The top cover of a driverless tractor, 50 a year, keeps rain and sun off the electrics and lets two satellite antennas see through it. It lies between nose and tail, 1,196 mm apart inside the seals, and meets the doors 1,670 mm above ground at a half width of 737 mm; nose and tail have a raised crown, 1,868 and 1,909 mm high at the seams. Three steel arches, 20, 688 and 1,176 mm behind the front edge, take an M6 screw on each side at a height of 1,750 mm, and two slotted air vents, 660 × 84 mm, lie on the crown's flanks, centred 818 mm back, 424 mm out and 1,867 mm up, with gutters below.

The antennas rule out metal, and strong sun asks for a plastic that weathers well, so I use ASA. At 50 a year a thermoforming tool pays where an injection mould of this size can't.

The wall is 4 mm. The crown runs on from nose to tail and stiffens the middle, which would otherwise be a wide flat sheet. Its sloping flanks give the vents a place where water runs off. The side walls lean in by 10°, so the part leaves its tool freely. Under each vent a slot of 580 × 44 mm is routed, smaller all round than the vent that is bonded over it.

Warm ASA grows more than the steel below it, by about 0.08 mm per metre and degree. Holes of 9 mm for the M6 screws would give 1.5 mm of room each way. Over the 578 mm from the middle to an end screw that covers some 30 degrees. That is too little: even a white skin reaches about 60 °C in strong sun, 40 degrees above the workshop where it is fitted, and then needs 0.578 × 0.08 × 40 = 1.85 mm. Such holes would be 0.35 mm short each way, and 11 mm ones would leave only 2.5 − 1.85 = 0.65 mm for scatter in the arches, which are welded, over a metre tall and can stand some 3 mm out at the screws. So the holes are 16 mm. That gives 5 mm of room each way and leaves 5 − 1.85 = 3.15 mm for that scatter. The washers must then be 30 mm wide, not the usual 18 mm: with a screw hard against one side, the hole's far edge lies 8 + 5 = 13 mm from it, and the washer reaches 15 mm.

CAD program (CadQuery, mm):

```python
"""Roof. x runs across from the machine's middle, -y forward, z up from the ground; the roof's front edge lies at y = -398."""

import math
import cadquery as cq

WALL = 4
HALF, WAIST = 785, 1400
SHOULDER, EAVE = (733, 1695), (612, 1815)
ROOF_SEAM, SEAM_FRONT, SEAM_REAR, SEAM_GAP = 1670, -400, 800, 4
MIDDLE_Y = (SEAM_FRONT + SEAM_GAP / 2, SEAM_REAR - SEAM_GAP / 2)  # roof, doors and sides
PANEL_HOLE = 16  # the roof may lie 5 off each M6 screw: 3 for the welded arches, 2 for the sun; under washers 30 wide
TRIM = 20  # formed beyond each trimmed edge
HUMP = [(SEAM_FRONT - TRIM, 1866), (-100, 1896), (400, 1910), (SEAM_REAR + TRIM, 1910)]  # y and height of the raised roof
HUMP_FOOT, HUMP_SPREAD, HUMP_SLOPE = 388, 0.15, 0.6
VENT_Y = 420
VENT_RISE = 52
VENT_L = 660


def hump_foot(y):
    return HUMP_FOOT + HUMP_SPREAD * (y - SEAM_FRONT)


def side_x(z):
    """Half the width of the body between waist and shoulder."""
    return HALF + (SHOULDER[0] - HALF) * (z - WAIST) / (SHOULDER[1] - WAIST)


ROOF_HALF = [
    [(side_x(ROOF_SEAM - TRIM), y, ROOF_SEAM - TRIM) for y, _ in HUMP],
    *([(x, y, z) for y, _ in HUMP] for x, z in (SHOULDER, EAVE)),
    [(hump_foot(y), y, EAVE[1]) for y, _ in HUMP],
    [(hump_foot(y) - (z - EAVE[1]) / HUMP_SLOPE, y, z) for y, z in HUMP],
]
ROOF_LINES = ROOF_HALF + [[(-x, y, z) for x, y, z in line] for line in reversed(ROOF_HALF)]
HOOP_YS = (SEAM_FRONT + 22, 290, SEAM_REAR - 22)
CREASE = 14  # half the width of a crease
SECTION_YS = range(SEAM_FRONT, SEAM_REAR + 1, 50)


def flowing(points):
    """The poles of the chain of tangent parabolas that a control polygon steers."""
    p = [cq.Vector(*q) for q in points]
    ends = [p[0], *((a + b) * 0.5 for a, b in zip(p[1:-2], p[2:-1]))]
    return [q for pair in zip(ends, p[1:-1]) for q in pair] + [p[-1]]


def skin_net(lines, depth):
    """The poles of a skin, depth under its outside: straight from one character line to the next, with a blend at each crease."""
    def near(a, b):
        reach = 0.42 * (b - a).Length
        return a + (b - a) * (0.42 * math.tanh(CREASE / reach))

    def mitre(m, n):
        return (m + n) * (1 / (1 + m.dot(n)))

    def sunk(j, k):
        ways = [grid[j][i + 1] - grid[j][i] for i in (max(k - 1, 0), min(k, len(grid[0]) - 2))]
        runs = [grid[i + 1][k] - grid[i][k] for i in (max(j - 1, 0), min(j, len(grid) - 2))]
        before, after = (mitre(*(way.cross(run).normalized() for way in ways)) for run in runs)
        return grid[j][k] + mitre(before.normalized(), after.normalized()) * (depth * (before.Length + after.Length) / 2)

    grid = [
        [c[0], *(p for k in range(1, len(c) - 1) for p in (near(c[k], c[k - 1]), c[k], near(c[k], c[k + 1]))), c[-1]]
        for c in zip(*map(flowing, lines))
    ]
    return [[sunk(j, k) for k in range(len(grid[0]))] for j in range(len(grid))]


def at_y(poles, y):
    """The point at y on a chain of parabolas."""
    j = 0
    while j + 4 < len(poles) and y > poles[j + 2].y:
        j += 2
    a, b, c = poles[j:j + 3]
    bend, run, d = a.y - 2 * b.y + c.y, 2 * (b.y - a.y), y - a.y
    t = 2 * d / (run + math.sqrt(run * run + 4 * bend * d))
    p = a * (1 - t) ** 2 + b * (2 * t * (1 - t)) + c * t ** 2
    return cq.Vector(p.x, y, p.z)


def section(net, y):
    """The cross-section under a skin at y, closed along its foot."""
    p = [at_y(column, y) for column in zip(*net)]
    edges = [cq.Edge.makeLine(p[0], p[1])]
    for k in range(1, len(p) - 3, 3):
        edges.append(cq.Edge.makeBezier(p[k:k + 3]))
        edges.append(cq.Edge.makeLine(p[k + 2], p[k + 3]))
    edges.append(cq.Edge.makeLine(p[-1], p[0]))
    return cq.Wire.assembleEdges(edges)


def under_skin(depth):
    """All that lies under the roof's skin, depth below its outside."""
    net = skin_net(ROOF_LINES, depth)
    return cq.Workplane(obj=cq.Solid.makeLoft([section(net, y) for y in SECTION_YS]))


def roof_openings():
    """What lies under the vents, seen from above."""
    x = hump_foot(VENT_Y) - VENT_RISE / HUMP_SLOPE
    return [
        cq.Workplane(cq.Plane((s * x, VENT_Y, 0), (HUMP_SPREAD, s, 0), (0, 0, 1)))
        .rect(VENT_L - 80, 44)
        .extrude(2000)
        .edges("|Z")
        .fillet(15)
        for s in (1, -1)
    ]


def roof_screws(z):
    """Screw places (point, outward direction) on both sides, between shoulder and eave."""
    dx, dz = EAVE[0] - SHOULDER[0], EAVE[1] - SHOULDER[1]
    x = SHOULDER[0] + dx * (z - SHOULDER[1]) / dz
    return [((s * x, y, z), (s * dz, 0, -dx)) for s in (1, -1) for y in HOOP_YS]


ROOF_SCREWS = roof_screws(1750)

roof = (
    cq.Workplane("XY", origin=(-900, MIDDLE_Y[0], ROOF_SEAM + SEAM_GAP / 2))
    .box(1800, MIDDLE_Y[1] - MIDDLE_Y[0], 2000 - ROOF_SEAM - SEAM_GAP / 2, centered=False)
    .intersect(under_skin(0), clean=False)
    .cut(under_skin(WALL), clean=False)
)

for opening in roof_openings():
    roof = roof.cut(opening, clean=False)

for place, outward in ROOF_SCREWS:
    hole = (
        cq.Workplane(cq.Plane(place, (0, 1, 0), outward))
        .workplane(offset=3)
        .circle(PANEL_HOLE / 2)
        .extrude(-(WALL + 2 + 3))
    )
    roof = roof.cut(hole, clean=False)

result = roof
```
